The lid closes the wheel side of a small robot car's gearbox. Datum: the output axis on the parting plane, x towards the motor, heights outward, in mm.

- The other half is ABS, 37.6 x 23, from x -11.3 to 26.3. It has four pegs, 2.4 long and tapering from 1.6 to 1.3 diameter, at x -8.4, y ±8.6 and x 24.2, y ±9.4.
- Tapping screws 1.7 x 12, heads 3.2 x 1.4, at x 23.3, y ±5.3; they must reach 4 into the other half.
- A flat hanger lies on the outer face, 9.4 high, over x 15.5 to 25.5. Two M3 screws clamp it at x 20.5, y ±8.75.
- Output journal 5.4: 14 N at 200 rpm, greased. The wheel's hub stops at height 11.
- Steel gear pin 2 at x 11.25, ending at height 9.5; the gears end at 7.95.
- Half of the motor's can, 20.1 round and 15.1 over flats, from x 26.3. Its nose, 6.1 round, reaches 1.6 into the box.
- A flexible strap, 7 x 0.7, runs round the motor's rear and holds it in. An eye at each end, 3 wide, catches on a half at x 31.
- The deck lies 12.5 from the output axis, on either side.
- 40,000 a year.

Both halves should shrink alike so that the bearings line up. The lid is therefore moulded in ABS too, with 1.3 mm walls and 1° of draft.

This side carries the wheel. The bore is 5.52 mm, and an outside collar gives it 2.3 mm of running length, so 14 N makes 1.1 MPa. The collar ends at height 10.7, 0.3 mm short of the wheel's hub.

The hanger needs a flat face, so the tapping screws' heads sit in counterbores on a seat at 7.7 mm. They end 0.3 mm under the surface, and 4.3 mm of screw reaches the other half.

The gear pin ends beyond the outer face. A 4.4 mm boss, 2 mm high, covers it and leaves room for a blind hole. The peg holes are 6 mm deep, more than the pegs need, to core out the thick corners, which would otherwise sink. Ribs 1 mm high on both sides seat the box on the deck.

CAD program (CadQuery, mm):

```python
"""Gearbox lid."""

import math
import cadquery as cq

M3_CLEAR = 3.2
BOX_FRONT, BOX_REAR, BOX_W, BOX_T, BOX_WALL, BOX_CORNER = -11.3, 26.3, 23, 18.8, 1.3, 5
BOX_IN, BOX_OUT = BOX_T / 2 - BOX_WALL, BOX_T / 2
DRAFT = 1
MOUNT_X, MOUNT_PITCH, MOUNT_BOSS = 20.5, 17.5, 5.4  # TT mounting holes
SEAT_H, SEATS = 1, [(-3, 1.2), (MOUNT_X, 3)]  # ribs that lie flat on the deck and keep the upper M3 screw's nut clear of it: x and width
LID_SCREW_X, LID_SCREW_PITCH, LID_SCREW_BOSS = 23.3, 10.6, 5.2
LID_SCREW_D = 1.7
LID_SCREW_HEAD = 3.2
LID_SCREW_SEAT = 7.7
PEGS = [(-8.4, 8.6), (-8.4, -8.6), (24.2, 9.4), (24.2, -9.4)]
PEG_D, PEG_L, PEG_BOSS = 1.6, 2.4, 3.6
NECK_L, NECK_WALL = 11, 1  # socket for the motor
HOOK_X, HOOK_L, HOOK_W, HOOK_H = 31, 3, 2.8, 0.8  # for the strap
PIN_D, PIN_L, PIN_FOOT, PIN_BOSS, PIN_BOSS_H = 2, 16, -6.5, 4.4, 2  # gear pin
PIN_SEAT = PIN_D + 0.03  # the pin is shut in between case and lid
SHAFT_D = 5.4
SHAFT_TIP = 18.4
SHAFT_SHOULDER = 11
COLLAR_D = 7
JOURNAL_RUN = 0.12
LEAD_IN = 0.3
MODULE = 0.5
PINION_TEETH, WHEEL_TEETH = 15, 30  # slow stage
PIN_X = MODULE * (PINION_TEETH + WHEEL_TEETH) / 2
CAN_D = 20.1
CAN_FLATS = 15.1
NOSE_D = 6.1
NOSE_L = 1.6
NECK_FLAT = CAN_FLATS / 2 + 0.1 + NECK_WALL


def lean(height, degrees=DRAFT):
    """What a drafted wall loses over its height."""
    return height * math.tan(math.radians(degrees))


def pair(x, pitch):
    """Two places across the box."""
    return [(x, pitch / 2), (x, -pitch / 2)]


def cones(bottom, top, height, places, z=0):
    """Upright cones, given by their radii, which stand at height z."""
    cone = cq.Solid.makeCone(bottom, top, height)
    return cq.Workplane("XY", origin=(0, 0, z)).pushPoints(places).eachpoint(lambda loc: cone.moved(loc), True)


def flatted(diameter, flats):
    """A circle with two flats, which face +y and -y."""
    return cq.Sketch().circle(diameter / 2).rect(diameter + 1, flats, mode="i")


def box_outline(inset=0.0):
    return (
        cq.Sketch()
        .push([((BOX_FRONT + BOX_REAR) / 2, 0)])
        .rect(BOX_REAR - BOX_FRONT - 2 * inset, BOX_W - 2 * inset)
        .reset()
        .vertices("<X")
        .fillet(BOX_CORNER - inset)
        .reset()
    )


def motor_room(length=NECK_L + 1):
    """What the motor's can and nose take out of the half above the parting."""
    can = (
        cq.Workplane("YZ", origin=(BOX_REAR - 1, 0, 0))
        .placeSketch(flatted(CAN_D + 0.2, CAN_FLATS + 0.2))
        .extrude(length + 1)
    )
    seat = cq.Plane((BOX_REAR, 0, CAN_FLATS / 2), (0, 1, 0), (1, 0, -lean(1, 0.6)))  # the can's seat has draft too
    can = can.intersect(cq.Workplane(seat).rect(3 * CAN_D, 3 * CAN_D).extrude(2 * length))
    nose = cq.Workplane("YZ", origin=(BOX_REAR + 1, 0, 0)).circle(NOSE_D / 2 + 0.05).extrude(-NOSE_L - 1.4)
    return can.union(nose)


def gear_room():
    """The hollow of one half, less the bosses of its pegs and screws."""
    bosses = [
        (PEG_BOSS, PEGS[:2]),
        (MOUNT_BOSS, pair(MOUNT_X, MOUNT_PITCH)),
        (LID_SCREW_BOSS, pair(LID_SCREW_X, LID_SCREW_PITCH)),
    ]
    room = (
        cq.Workplane("XY")
        .placeSketch(box_outline(BOX_WALL))
        .extrude(BOX_IN, taper=DRAFT)
        .faces(">Z")
        .edges()
        .fillet(0.4)
    )
    for diameter, places in bosses:
        room = room.cut(cones(diameter / 2, diameter / 2 + lean(BOX_OUT), BOX_OUT, places))
    # the corners behind the bosses stay solid
    return cq.Workplane(obj=max(room.solids().vals(), key=lambda solid: solid.Volume()))


def gearbox_half():
    """What case and lid share, from the parting at z = 0 up to the outer face."""
    neck = (
        cq.Workplane("YZ", origin=(BOX_REAR - 0.5, 0, 0))
        .placeSketch(flatted(CAN_D + 0.2 + 2 * NECK_WALL, 2 * NECK_FLAT))
        .extrude(NECK_L + 1)
        .intersect(
            cq.Workplane("XY", origin=(BOX_REAR, 0, 0))
            .rect(2 * NECK_L, 2 * BOX_W)
            .extrude(BOX_OUT, taper=DRAFT)
        )
    )
    shell = (
        cq.Workplane("XY")
        .placeSketch(box_outline())
        .extrude(BOX_OUT, taper=DRAFT)
        .faces(">Z")
        .edges()
        .fillet(0.6)
    )
    half = neck.union(shell)

    # seats, square across the box where its walls have draft
    seat_top = BOX_OUT - 0.6
    for x, width in SEATS:
        foot = width / 2 + 0.2
        top = foot - lean(seat_top)
        half = half.union(
            cq.Workplane("XZ")
            .polyline([(x - foot, 0), (x + foot, 0), (x + top, seat_top), (x - top, seat_top)])
            .close()
            .extrude(BOX_W / 2 + SEAT_H, both=True)
        )
    half = half.cut(gear_room()).cut(motor_room())

    # hook, with a ramp for the strap
    hook = (
        cq.Workplane("XZ")
        .polyline([
            (HOOK_X, NECK_FLAT),
            (HOOK_X + HOOK_L, NECK_FLAT),
            (HOOK_X + 1, NECK_FLAT + HOOK_H),
            (HOOK_X, NECK_FLAT + HOOK_H),
        ])
        .close()
        .extrude(HOOK_W / 2, both=True)
    )
    # the bearing is longer than the wall is thick
    collar = cones(COLLAR_D / 2 + 0.5, COLLAR_D / 2 + 0.2, SHAFT_SHOULDER - BOX_OUT - LEAD_IN, [(0, 0)], BOX_OUT)
    journal = (SHAFT_D + JOURNAL_RUN) / 2
    mount = M3_CLEAR / 2 + 0.05
    return (
        half.union(hook)
        .union(collar)
        .cut(cq.Workplane("XY").circle(journal).extrude(SHAFT_TIP))
        .cut(cones(journal + LEAD_IN / 2, journal, LEAD_IN, [(0, 0)], BOX_IN))
        .cut(cones(mount, mount - lean(BOX_OUT, 0.6), BOX_OUT, pair(MOUNT_X, MOUNT_PITCH)))
    )


# locating boss, which holds the gear pin's end
lid = (
    gearbox_half()
    .union(cones(PIN_BOSS / 2, PIN_BOSS / 2 - 0.1, PIN_BOSS_H, [(PIN_X, 0)], BOX_OUT))
    .edges(">Z")
    .fillet(0.5)
)
lid = lid.cut(
    cq.Workplane("XY", origin=(PIN_X, 0, BOX_IN))
    .circle(PIN_SEAT / 2)
    .extrude(PIN_FOOT + PIN_L + 0.3 - BOX_IN)
).cut(cones(PIN_SEAT / 2 + LEAD_IN, PIN_SEAT / 2, LEAD_IN, [(PIN_X, 0)], BOX_IN))

# deep, to core the corners out
lid = lid.cut(cones(PEG_D / 2 + 0.05, PEG_D / 2 - 0.2, 2.5 * PEG_L, PEGS))

# the heads lie sunk, under the hanger
lid_screws = pair(LID_SCREW_X, LID_SCREW_PITCH)
lid = lid.cut(
    cq.Workplane("XY", origin=(0, 0, LID_SCREW_SEAT))
    .pushPoints(lid_screws)
    .circle(LID_SCREW_HEAD / 2 + 0.1)
    .extrude(BOX_OUT - LID_SCREW_SEAT)
).cut(cones(LID_SCREW_D / 2 + 0.2, LID_SCREW_D / 2 + 0.1, LID_SCREW_SEAT, lid_screws))

result = lid
```
